A clear housing for a single-use three-way stopcock, 2,000,000 a year, has ISO 594 Luer ends: a male slip (tip 3.925–3.990 mm) opposite a female lock, and another lock square to them (mouths 4.270–4.315, hub 6.73 at most, two-start right-hand lugs 7.73–7.83 across, lead 5), all with 6% taper over 7.5 mm. Inside turns an HDPE plug: from its axis and the ports' plane z = 0, its stem is 7.46 mm across, widening headward 0.5° a side, and needs 0.06 mm interference over z = ±3; its openings are 1.86 mm or more, its neck 6.5, its 7.35 mm barb catches at z = −6.4 and ends at −7.8, and a 90° block centred over the side port, the lower edges of its ends chamfered 0.8 mm, sits at z = 5 under a head at 8.2. Its 17.5 mm lever must stop 90° either way, the block pressing with 55 N, at 3.1 bar, after gamma.

The housing has to be clear, stiff enough to squeeze a soft stem, and proof against gamma, so it is injection moulded in a gamma-stable PC.

The bore is 7.40 mm at z = 0, which gives the 0.06 mm fit, and follows the stem's draft. Above the band it opens to 0.04 mm of play, guiding the stem without gripping it. Near the foot a ramp closes to a 6.7 mm lip, with its shoulder at z = −6.2, 0.2 mm from the barb. An 8 mm recess below leaves the barb room.

The rim lies at z = 5. Opposite the side port, a quarter of the wall rises to z = 8 as the stop: 90° of lug and 90° of block leave 180° of travel. Its roots have a 0.8 mm radius because they take the 55 N.

The side arm is 19.3 mm long, so the lever ends short of its mouth. The mould parts through the arm axes, and the thread lugs end straight along the pull.

CAD program (CadQuery, mm):

```python
"""Body."""

import math
import cadquery as cq

DRAFT = 0.5
SLOPE = math.tan(math.radians(DRAFT))
LUER_TAPER = 0.06
TIP_D, CONE_L, TIP_ROUND = 3.96, 8, 0.3
SOCKET_D, SOCKET_L, LEAD_IN_L, LEAD_IN_W = 4.29, 10, 0.5, 0.2
HUB_D, HUB_FACE_D, HUB_CHAMFER = 6.7, 5.8, 30
LUG_D, LUG_ROOT, LUG_FLANK, LUG_LEAD = 7.78, 1.2, 27, 5
LUG_L, LUG_FLATS = 1.9, 7  # each lug is a piece of the two-start thread, this long and wide
INLINE_L, SIDE_L, MALE_L = 20.5, 19.3, 25
MALE_D = 5
THROAT_L, THROAT_D = 3.5, 2.1  # from socket to port
PORT_D = 1.8  # 1 mm inside the bore's wall; at the wall the passages are 1.82 to 1.90
TIP_BORE_D = 2.2  # leaves the cone a wall that fills
RING_X, RING_W, RING_D, RING_ROUND = 10.4, 1.3, 6.1, 0.25
RIDGE_X, RIDGE_W, RIDGE_D = 13.3, 0.3, 5.3
RAMP_X = 13.8
FLUTE_D, FLUTE_LAND = 4.2, 2.4
BARREL_D, BARREL_L, RIM_Z, ARM_BLEND = 11, 16, 5, 0.4
BORE_D, BAND = 7.4, 3  # sealing band, to either side of the ports
JOURNAL_Z, JOURNAL_PLAY, MOUTH_ROUND = 3.4, 0.04, 0.2  # above the band the bore guides the stem, and does not grip it
LIP_D, RAMP_Z, LIP_Z, SHOULDER_Z, RECESS_D = 6.7, -4.6, -5.8, -6.2, 8  # retaining lip
STOP_ARC, STOP_ROOT = 90, 0.8  # stop lug: the barrel's whole wall, carried on above the rim
CORNER_ROUND = 0.3
HEAD_DRAFT = 1
INTERFERENCE = 0.06  # on the stem's diameter: it seals and holds the setting; the cavities are tuned to 0.035 to 0.085
PLAY = 0.2  # round the stem at the top of the stop lug
FOOT_Z, STOP_Z = -BARREL_L / 2, BARREL_L / 2
INLINE_ARM = cq.Plane(origin=(0, 0, 0), xDir=(0, 0, 1), normal=(-1, 0, 0))
SIDE_ARM = cq.Plane(origin=(0, 0, 0), xDir=(0, 0, 1), normal=(0, -1, 0))
MALE_ARM = cq.Plane(origin=(0, 0, 0), xDir=(0, 0, 1), normal=(1, 0, 0))
FEMALE_ARMS = [(INLINE_ARM, INLINE_L), (SIDE_ARM, SIDE_L)]


def bore_r(z):
    return BORE_D / 2 + SLOPE * z


def stem_r(z):
    return bore_r(z) + INTERFERENCE / 2


def edges_at(piece, z, kind):
    return piece.edges().filter(lambda e: e.geomType() == kind and abs(e.Center().z - z) < 0.01)


def female_hub(length):
    """A female arm along Z with two right-hand thread lugs, centred on X. Their ends run straight to the parting, so that no flank is undercut."""
    root_r, crest_r = HUB_D / 2 - 0.1, LUG_D / 2
    half = lambda r: LUG_ROOT / 2 - (r - HUB_D / 2) * math.tan(math.radians(LUG_FLANK))
    arc = 2 * math.degrees(math.asin(LUG_FLATS / LUG_D))
    rise = LUG_LEAD * arc / 360
    start = length - (LUG_L + rise) / 2
    path = cq.Wire.makeHelix(LUG_LEAD, rise, HUB_D / 2, center=cq.Vector(0, 0, start))
    thread = (
        cq.Workplane("XZ")
        .polyline([(root_r, start - half(root_r)), (crest_r, start - half(crest_r)),
                   (crest_r, start + half(crest_r)), (root_r, start + half(root_r))])
        .close()
        .sweep(path, isFrenet=True)
        .rotate((0, 0, 0), (0, 0, 1), -arc / 2)
    )
    lug = thread
    for end in thread.faces("%PLANE").vals():
        lug = lug.union(cq.Workplane(obj=cq.Solid.extrudeLinear(end, cq.Vector(-crest_r, 0, 0))))
    lug = lug.intersect(
        cq.Workplane("XY", origin=(0, 0, length - LUG_L / 2)).box(LUG_D, LUG_D, LUG_L, centered=(False, True, True))
    )
    lead_in = (  # lead-in for the mating collar
        cq.Workplane("XZ")
        .polyline([(HUB_FACE_D / 2, length),
                   (HUB_FACE_D / 2 + 2, length - 2 * math.tan(math.radians(HUB_CHAMFER))),
                   (HUB_FACE_D / 2 + 2, length)])
        .close()
        .revolve(360, (0, 0, 0), (0, 1, 0))
    )
    return (
        cq.Workplane("XY")
        .circle(HUB_D / 2)
        .extrude(length)
        .union(lug)
        .union(lug.rotate((0, 0, 0), (0, 0, 1), 180))
        .cut(lead_in)
    )


def female_socket(length, mouth_d=SOCKET_D):
    """The room in a female arm, along Z: lead-in, 6% socket, rounded throat, port."""
    socket_r = lambda depth: (mouth_d - LUER_TAPER * depth) / 2
    floor = length - SOCKET_L
    throat = floor - THROAT_L
    return (
        cq.Workplane("XZ")
        .moveTo(socket_r(LEAD_IN_L), length - LEAD_IN_L)
        .lineTo(socket_r(SOCKET_L), floor)
        .tangentArcPoint((THROAT_D / 2, throat), relative=False)
        .lineTo(PORT_D / 2, BORE_D / 2 - 1)
        .lineTo(0, BORE_D / 2 - 1)
        .lineTo(0, length)
        .lineTo(mouth_d / 2 + LEAD_IN_W, length)
        .close()
        .revolve(360, (0, 0, 0), (0, 1, 0))
    )


def male_arm(tip_d=TIP_D):
    """Along X: shank, ring, fluted neck, ridge, ramp and 6% cone."""
    shank_r, ring_end = MALE_D / 2, RING_X + RING_W
    points = [(0, 0), (MALE_L, 0), (MALE_L, tip_d / 2), (MALE_L - CONE_L, (tip_d + LUER_TAPER * CONE_L) / 2),
              (RAMP_X, shank_r), (RIDGE_X + RIDGE_W, shank_r), (RIDGE_X + RIDGE_W / 2, RIDGE_D / 2), (RIDGE_X, shank_r),
              (ring_end, shank_r), (ring_end, RING_D / 2), (RING_X, RING_D / 2), (RING_X, shank_r), (0, shank_r)]
    profile = (
        cq.Sketch()
        .polygon(points + points[:1])
        .vertices(">Y")
        .fillet(RING_ROUND)
        .reset()
        .vertices(cq.selectors.NearestToPointSelector((MALE_L, tip_d / 2, 0)))
        .fillet(TIP_ROUND)
        .reset()
    )
    neck = cq.Workplane("YZ", origin=(ring_end, 0, 0))
    flutes = (
        neck.rarray(MALE_D, MALE_D, 2, 2)
        .rect(MALE_D - FLUTE_LAND, MALE_D - FLUTE_LAND)
        .extrude(RIDGE_X - ring_end)
        .cut(cq.Workplane("YZ", origin=(ring_end, 0, 0)).circle(FLUTE_D / 2).extrude(RIDGE_X - ring_end))
    )
    return cq.Workplane("XY").placeSketch(profile).revolve(360, (0, 0, 0), (1, 0, 0)).cut(flutes)


def plug_seat():
    """The barrel's bore from the retaining shoulder up: lip, ramp, sealing band, journal, and a flare along the stop lug."""
    journal_r = lambda z: stem_r(z) + JOURNAL_PLAY / 2
    return (
        cq.Workplane("XZ")
        .polyline([(0, SHOULDER_Z), (LIP_D / 2, SHOULDER_Z), (LIP_D / 2, LIP_Z), (bore_r(RAMP_Z), RAMP_Z), (bore_r(BAND), BAND),
                   (journal_r(JOURNAL_Z), JOURNAL_Z), (journal_r(RIM_Z), RIM_Z), (stem_r(STOP_Z) + PLAY, STOP_Z), (0, STOP_Z)])
        .close()
        .revolve(360, (0, 0, 0), (0, 1, 0))
    )


def barrel():
    """The barrel, drafted both ways from the parting, with the roots of the three arms blended in and the stop lug on its rim."""
    lean = SLOPE * BARREL_L
    cone = cq.Solid.makeCone(BARREL_D / 2 - lean, BARREL_D / 2 + lean, BARREL_L, cq.Vector(0, 0, FOOT_Z))
    blank = cq.Workplane(obj=cone).rotate((0, 0, 0), (0, 0, 1), 90).edges("<Z").fillet(CORNER_ROUND)
    for arm, d in ((INLINE_ARM, HUB_D), (SIDE_ARM, HUB_D), (MALE_ARM, MALE_D)):
        blank = blank.union(cq.Workplane(arm).circle(d / 2).extrude(BARREL_D / 2 + 2 * ARM_BLEND))
    blank = blank.edges("%BSPLINE").fillet(ARM_BLEND)
    lower_half = cq.Workplane("XY", origin=(0, 0, -BARREL_L / 2)).box(4 * BARREL_D, 4 * BARREL_D, BARREL_L)
    blank = blank.intersect(lower_half).mirror("XY", union=True)

    reach = BARREL_D / 2 + 1
    side = math.radians(STOP_ARC / 2)
    around_stop = (
        cq.Workplane("XY", origin=(0, 0, RIM_Z))
        .moveTo(0, 0)
        .lineTo(-reach * math.sin(side), reach * math.cos(side))
        .threePointArc((0, -reach), (reach * math.sin(side), reach * math.cos(side)))
        .close()
        .extrude(STOP_Z, taper=-HEAD_DRAFT)
    )
    blank = blank.cut(around_stop)
    return edges_at(blank, RIM_Z, "LINE").fillet(STOP_ROOT)


body = barrel().union(male_arm())
for arm, length in FEMALE_ARMS:
    body = body.union(cq.Workplane(obj=female_hub(length).val().moved(cq.Location(arm))))
body = body.cut(plug_seat())
body = edges_at(body, RIM_Z, "CIRCLE").sort(lambda e: e.radius())[0].fillet(MOUTH_ROUND)
recess = (  # room for the barb
    cq.Workplane("XY", origin=(0, 0, FOOT_Z))
    .circle(RECESS_D / 2)
    .extrude(SHOULDER_Z - FOOT_Z, taper=2 * DRAFT)
)
body = body.cut(recess)
for arm, length in FEMALE_ARMS:
    body = body.cut(cq.Workplane(obj=female_socket(length).val().moved(cq.Location(arm))))
passage = (  # passage of the male arm
    cq.Workplane("XY")
    .polyline([(BORE_D / 2 - 1, 0), (MALE_L, 0), (MALE_L, TIP_BORE_D / 2), (BORE_D / 2 - 1, PORT_D / 2)])
    .close()
    .revolve(360, (0, 0, 0), (1, 0, 0))
)
body = body.cut(passage)

result = body
```
